Tilt housing for a solar tracker's drive, outdoors, 1,000 a year. Datum: the horizontal tilt axis where the worm's plane crosses it. The worm lies 80 mm below, in 52 mm cups ending at ±57.25 mm. M54 x 1.5 nuts back them; caps close the ends at ±68 mm with M6 screws on a 53 mm square. A greased toothed ring, 131.5 mm across, enters from the front. Its load face is 50 mm forward, its seal 125 x 140 x 8. A fixed spindle plate, 120 mm across with an 80 mm pilot, seats 46 mm behind the plane on six M10 screws on 100 mm. The stage below offers a flat plate 184 mm under the axis: 60 mm recess, six M10 x 40 screws on 100 mm, three 12 mm dowels 9 mm proud. An M10 x 1 grease nipple screws into the top of the housing; O-rings, 80 x 2 and 54 x 2, seal the spindle plate and the caps. Hold 5,800 N m about either axis and 93 kN along the worm. Keep rain off the front seal.

Drum, worm case, neck and foot have to hold their places under 5,800 N m, so they are one sand casting in ductile iron, milled and painted. The neck is 70 mm outside and cored to 48 mm. Tilt torque bends it to 5,800,000 / 26,200 = 221 MPa, which asks for a grade with about 320 MPa proof stress.

The neck leaves about 54 mm between foot and worm case, enough to slip in an M10 x 40 screw, 50 mm long with its head. Low bosses give the heads a seat.

The case is threaded for the nuts, so the 93 kN never reaches the cap screws. The room is milled to 137 mm across round the ring, leaving walls of about 6 mm. A hood over the upper half reaches 10 mm past the drum to shed rain, and stops 5 mm short of the load face. Drum and worm case have 1.5° of draft. The mould parts at the worm's plane, so the hood's flare, about 8 mm, and the foot's bosses, 1.5 mm, would lock in the sand. Outside cores therefore form the back of the hood and the gap round the neck, between foot and worm case; the fins at their joints are ground off before painting.

The part in CadQuery (millimetres):

```python
"""Elevation housing. The origin is the brief's datum; x runs along the worm, y points down and z to the rear."""

import math
import cadquery as cq

CENTRE_DISTANCE = 80
FLANGE_FACES = (-45, -50)  # of the azimuth and the elevation stage
AZIMUTH_HEIGHT = -FLANGE_FACES[0]
ELEVATION_HEIGHT = 291
SLIP = 0.04  # comes off the diameter of spigots and hub seats
CUP_PRESS = 0.04  # P7 round the output cups and the spindles' pilots; the worm's cups slide in H7
LEAD_IN = 0.5
PITCH = {2.5: 0.45, 3: 0.5, 4: 0.7, 5: 0.8, 6: 1, 8: 1.25, 10: 1.5}
CLEARANCE = {2.5: 2.7, 3: 3.4, 4: 4.5, 5: 5.5, 6: 6.6, 8: 9, 10: 11}
DRILL_POINT = 140
MAIN_BEARING = (50, 80, 20, 20, 15.5, 22, 14)  # 32010, 88 kN static
WORM_BEARING = (25, 52, 19.25, 18, 15, 16, 21)  # 32205 B, the steep series: 73 kN of static thrust
MAIN_CUP_D, MAIN_WIDTH = MAIN_BEARING[1:3]
MAIN_BORE = MAIN_CUP_D - CUP_PRESS
WORM_BORE = WORM_BEARING[1]
OUTPUT_SEAL = (125, 140, 8)
GLAND_DEPTH = 1.5
GLAND_WIDTH = 2.7
DRAFT = math.tan(math.radians(1.5))
DRUM_R, DRUM_FACE, DRUM_BACK, DRUM_EDGE, WALL = 75, -35, 56, 5, 6
CORE_R, ROOM_R, ROOM_END = 66.5, 68.5, 18  # the room as cored, and as milled round the teeth
FLOOR_R, FLOOR_STEP = 57, 2  # its floor is milled over the flange's hub
CASE, CASE_END, CASE_CORNER, BLEND = 68, 68, 4, 3
TUNNEL_R, TUNNEL_END = 27, 42
CAP_SCREW_SQUARE, CAP_THREAD = 53, 14
PAD_TOP = 62
HOOD_FRONT, HOOD_R, HOOD_LIP, HOOD_RUN_OUT, HOOD_DROP = -45, 82.5, 5, -10, 10
NECK_R, NECK_BLEND, NECK_FADE, NECK_BORE_R = 35, 5, 20, 24
NECK_TOP = CENTRE_DISTANCE + CASE / 2 + NECK_BLEND
FOOT_R, FOOT_THICK, FOOT_EDGE = 62.5, 13, 1.5
FOOT_BOSS_D, FOOT_BOSS, FOOT_BOSS_BLEND = 17.5, 1.5, 2
FOOT_FACE = ELEVATION_HEIGHT - AZIMUTH_HEIGHT - PAD_TOP
FOOT_TOP = FOOT_FACE - FOOT_THICK
FOOT_SPIGOT_D, FOOT_SPIGOT = 60, 4
NIPPLE_D = 10
NIPPLE_BOSS_D = 15
NIPPLE_HOLE = 10
NIPPLE_SEAT = DRUM_R + 1
BOLT_CIRCLE = 100
BOLTS = 6
BOLT_START = 30
REAR_CONE = 83
SHOULDER_BACK = REAR_CONE - MAIN_WIDTH
FLANGE_LENGTH = SHOULDER_BACK + MAIN_BEARING[4]
ROOM_FLOOR = FLANGE_LENGTH + 1.5
SPINDLE_PLATE_D = 120
SPINDLE_PLATE = 11
SPINDLE_BACK = PAD_TOP + AZIMUTH_HEIGHT
SPINDLE_SEAT = SPINDLE_BACK - SPINDLE_PLATE
RECESS_D = SPINDLE_PLATE_D + 1
DOWEL, DOWELS, DOWEL_FITS = (12, 20), 3, (11.98, 12.1)  # pressed into the azimuth spindle's plate, a slip fit in housing and foot
DOWEL_PROUD = DOWEL[1] - SPINDLE_PLATE
NUT_D = 54
NUT_PITCH = 1.5
NUT_TAP_DEPTH = 11
NUT_CORE, NUT_CORE_DEPTH = NUT_D - NUT_PITCH, NUT_TAP_DEPTH + 2.5


def polar(radius, angle):
    return radius * math.cos(math.radians(angle)), radius * math.sin(math.radians(angle))


def circle_of(diameter, count, start=0):
    return [polar(diameter / 2, start + 360 * k / count) for k in range(count)]


def section(*corners):
    """An outline through corners; a third value is a chamfer or, if negative, a radius."""
    points = [corner[:2] for corner in corners]
    sketch = cq.Sketch().polygon([*points, points[0]])
    for u, v, size in (corner for corner in corners if len(corner) == 3):
        vertex = sketch.reset().vertices(cq.selectors.NearestToPointSelector((u, v, 0)))
        sketch = vertex.chamfer(size) if size > 0 else vertex.fillet(-size)
    return sketch.reset()


def turned(*corners, plane="XZ"):
    """A half section, revolved about the plane's y axis."""
    return cq.Workplane(plane).placeSketch(section(*corners)).revolve(360, (0, 0, 0), (0, 1, 0))


def through(face):
    """The plane for a half section about a face's axis."""
    return cq.Plane(face.origin, face.xDir, face.yDir * -1)


def tap_drill(d):
    return round(d - PITCH[d] + 0.01, 1)


def drill_depth(d, thread):
    return thread + 2.5 * PITCH[d]


def point_of(d):
    return d / 2 / math.tan(math.radians(DRILL_POINT / 2))


def tapped(d, thread):
    """A blind tapped hole with its chamfer and the drill's point, down from the origin."""
    drill, depth = tap_drill(d), drill_depth(d, thread)
    return turned((0, 0), (d / 2 + LEAD_IN, 0), (d / 2, -LEAD_IN), (d / 2, -thread), (drill / 2, -thread),
                  (drill / 2, -depth), (0, -depth - point_of(drill)))


def placed(part, plane, points):
    """Copies of a part at points on a plane."""
    return cq.Workplane(plane).pushPoints(points).eachpoint(lambda loc: part.val().moved(loc), True)


BOLT_HOLES = circle_of(BOLT_CIRCLE, BOLTS, BOLT_START)
FOOT_DOWELS = circle_of(BOLT_CIRCLE, DOWELS, 180)
CAP_HOLES = circle_of(CAP_SCREW_SQUARE * math.sqrt(2), 4, 45)
WORM_AXIS = cq.Plane((0, CENTRE_DISTANCE, 0), (0, -1, 0), (1, 0, 0))
CASE_ENDS = [cq.Plane((side * CASE_END, CENTRE_DISTANCE, 0), (0, -1, 0), (side, 0, 0)) for side in (1, -1)]
FOOT = cq.Plane((0, FOOT_FACE, 0), (1, 0, 0), (0, 1, 0))
TOP_NIPPLE = cq.Plane((0, -NIPPLE_SEAT, 0), (1, 0, 0), (0, -1, 0))


def case_section():
    """The worm case across its length, with draft from the parting plane z = 0."""
    near, far, half = CENTRE_DISTANCE - CASE / 2, CENTRE_DISTANCE + CASE / 2, CASE / 2
    return section((near, -half, -CASE_CORNER), (far, -half, -CASE_CORNER), (far + half * DRAFT, 0), (far, half, -CASE_CORNER),
                   (near, half, -CASE_CORNER), (near - half * DRAFT, 0))


def meets_drum(edge):
    """Whether an edge is one where the worm case runs into the side of the drum, behind its front corner."""
    x, y, z = edge.positionAt(0.5).toTuple()
    on_side = abs(math.hypot(x, y) - (DRUM_R - abs(z) * DRAFT)) < 0.01
    return on_side and y > CENTRE_DISTANCE - CASE / 2 - BLEND and z > 5 - CASE / 2


def stage_skin():
    """Drum and worm case, as cast."""
    drum = turned((0, DRUM_FACE), (DRUM_R + DRUM_FACE * DRAFT, DRUM_FACE, -1.5), (DRUM_R, 0),
                  (DRUM_R - DRUM_BACK * DRAFT, DRUM_BACK, -DRUM_EDGE), (0, DRUM_BACK))
    case = cq.Workplane("YZ", origin=(-CASE_END, 0, 0)).placeSketch(case_section()).extrude(2 * CASE_END)
    return drum.union(case).edges().filter(meets_drum).fillet(BLEND)


def gear_room(face):
    """The cored room for flange, worm and grease, before the thick back wall that carries the spindle."""
    floor = face + ROOM_FLOOR - FLOOR_STEP
    room = turned((0, DRUM_FACE), (CORE_R + DRUM_FACE * DRAFT, DRUM_FACE), (CORE_R, 0), (CORE_R - floor * DRAFT, floor, -NECK_BLEND), (0, floor))
    tunnel = turned((0, -TUNNEL_END), (TUNNEL_R, -TUNNEL_END, -BLEND), (TUNNEL_R, TUNNEL_END, -BLEND), (0, TUNNEL_END), plane=through(WORM_AXIS))
    return room.union(tunnel)


def seat_mouth(bore, face):
    """Corners at the mouth of a bore that opens toward +z, with an O-ring's gland."""
    return [(bore / 2, face - GLAND_DEPTH, 0.3), (bore / 2 + GLAND_WIDTH, face - GLAND_DEPTH), (bore / 2 + GLAND_WIDTH, face), (0, face)]


def machine_stage(body, face):
    """Seal seat, room and spindle seat; then the worm's bore, with the threads for its nuts and the caps' tapped holes."""
    seal_r, seal_back, floor, seat = OUTPUT_SEAL[1] / 2, DRUM_FACE + OUTPUT_SEAL[2], face + ROOM_FLOOR, face + SPINDLE_SEAT
    body = body.cut(turned(
        (0, DRUM_FACE), (seal_r + LEAD_IN, DRUM_FACE), (seal_r, DRUM_FACE + LEAD_IN), (seal_r, seal_back), (ROOM_R, seal_back), (ROOM_R, ROOM_END), (FLOOR_R, ROOM_END),
        (FLOOR_R, floor), (MAIN_BORE / 2, floor), *seat_mouth(MAIN_BORE, seat)[:-1], (RECESS_D / 2, seat), (RECESS_D / 2, PAD_TOP), (0, PAD_TOP)))
    body = (body.copyWorkplane(cq.Workplane("XY", origin=(0, 0, seat)))
            .pushPoints(BOLT_HOLES).cskHole(10, 10 + 2 * LEAD_IN, 90, seat - floor))
    for end in CASE_ENDS:
        inner = TUNNEL_END - BLEND - CASE_END
        body = body.cut(turned(
            (0, inner), (WORM_BORE / 2, inner), (WORM_BORE / 2, -NUT_CORE_DEPTH), (NUT_CORE / 2, -NUT_CORE_DEPTH), (NUT_CORE / 2, -NUT_TAP_DEPTH),
            (NUT_D / 2, -NUT_TAP_DEPTH), *seat_mouth(NUT_D, 0), plane=through(end)))
        body = body.cut(placed(tapped(6, CAP_THREAD), end, CAP_HOLES))
    return body


def nipple_boss(body, seat):
    boss = turned((0, -3), (NIPPLE_BOSS_D / 2 + 3, -3), (NIPPLE_BOSS_D / 2, 0), (0, 0), plane=through(seat))
    return body.union(boss).copyWorkplane(cq.Workplane(seat)).pushPoints([(0, 0)]).hole(NIPPLE_D, NIPPLE_HOLE)


def hood():
    """The rain hood flares out of the barrel and reaches a little below its middle."""
    inner = DRUM_R - 4
    flare = turned((inner, DRUM_FACE), (DRUM_R + 1.5, DRUM_FACE, -2), (HOOD_R - HOOD_LIP, HOOD_FRONT, -1.5), (HOOD_R, HOOD_FRONT, -2.5),
                   (HOOD_R - 2, DRUM_FACE + 3, -30), (DRUM_R + HOOD_RUN_OUT * DRAFT - LEAD_IN, HOOD_RUN_OUT), (inner, HOOD_RUN_OUT), plane="YZ")
    side = section((-2 * HOOD_R, 0), (-2 * HOOD_R, HOOD_FRONT - 1), (HOOD_DROP - 1, HOOD_FRONT - 1, -6), (HOOD_DROP + 3, 0))
    return flare.intersect(cq.Workplane("YZ").placeSketch(side).extrude(2 * HOOD_R, both=True))


def foot_bosses(height):
    """A low boss under each neck screw; it flares into the foot."""
    skirt, full = FOOT_BOSS_D / 2 + FOOT_BOSS_BLEND + 0.1, 2 * FOOT_BOSS_BLEND
    boss = turned((0, -1), (skirt, -1), (skirt, 0), (FOOT_BOSS_D / 2, 0, -FOOT_BOSS_BLEND), (FOOT_BOSS_D / 2, full), (0, full))
    boss = boss.cut(cq.Workplane("XY", origin=(0, 0, height)).circle(2 * skirt).extrude(full))
    return placed(boss, cq.Plane((0, FOOT_TOP, 0), (1, 0, 0), (0, -1, 0)), BOLT_HOLES)


def neck_oval(y, along, across):
    return cq.Workplane("XZ", origin=(0, y, 0)).ellipse(along, across).val()


def elevation_skin(boss=FOOT_BOSS):
    """The stage with its hood, neck and foot. The neck flares into the floor of the worm case, and fades into its front and back."""
    # Outside cores form the back of the hood and the gap round the neck, with the foot's bosses
    flare = [(NECK_TOP - rise, NECK_R + NECK_BLEND - inward, NECK_R - rise / 12) for inward, rise in (polar(NECK_BLEND, angle) for angle in range(0, 81, 20))]
    neck = turned((0, NECK_TOP), (NECK_R, NECK_TOP), (NECK_R, FOOT_TOP, -NECK_BLEND), (FOOT_R, FOOT_TOP, -FOOT_EDGE), (FOOT_R, FOOT_FACE), (0, FOOT_FACE), plane="XY")
    return (
        stage_skin()
        .union(hood())
        .union(cq.Workplane(obj=cq.Solid.makeLoft([neck_oval(*sizes) for sizes in flare])))
        .union(cq.Workplane(obj=cq.Solid.makeLoft([neck_oval(*flare[-1]), neck_oval(NECK_TOP - NECK_FADE, flare[-1][1], CASE / 2 - 1)])))
        .union(neck)
        .union(foot_bosses(boss))
    )


def neck_room(end):
    """The neck is cored out from the foot."""
    roof = CENTRE_DISTANCE + TUNNEL_R + WALL + 1
    return turned((0, roof), (NECK_BORE_R - 1, roof, -8), (NECK_BORE_R, FOOT_TOP), (NECK_BORE_R, end), (0, end), plane="XY")


face, spigot_r, spigot_end = FLANGE_FACES[1], (FOOT_SPIGOT_D - SLIP) / 2, FOOT_FACE + FOOT_SPIGOT
housing = elevation_skin()
housing = housing.union(turned((0, FOOT_FACE), (spigot_r, FOOT_FACE), (spigot_r, spigot_end, LEAD_IN), (0, spigot_end), plane="XY"))
housing = housing.cut(gear_room(face)).cut(neck_room(spigot_end))
housing = machine_stage(housing, face)
housing = (
    housing.copyWorkplane(cq.Workplane(FOOT))
    .pushPoints(BOLT_HOLES)
    .hole(CLEARANCE[10], FOOT_THICK + FOOT_BOSS + 1)
    # Blind, reamed and chamfered
    .pushPoints(FOOT_DOWELS)
    .cskHole(DOWEL_FITS[1], DOWEL[0] + 2 * LEAD_IN, 90, DOWEL_PROUD + LEAD_IN)
    .pushPoints(FOOT_DOWELS)
    .hole(DOWEL[0] - 0.2, DOWEL_PROUD + 2 * LEAD_IN)
)
housing = nipple_boss(housing, TOP_NIPPLE)

result = housing
```
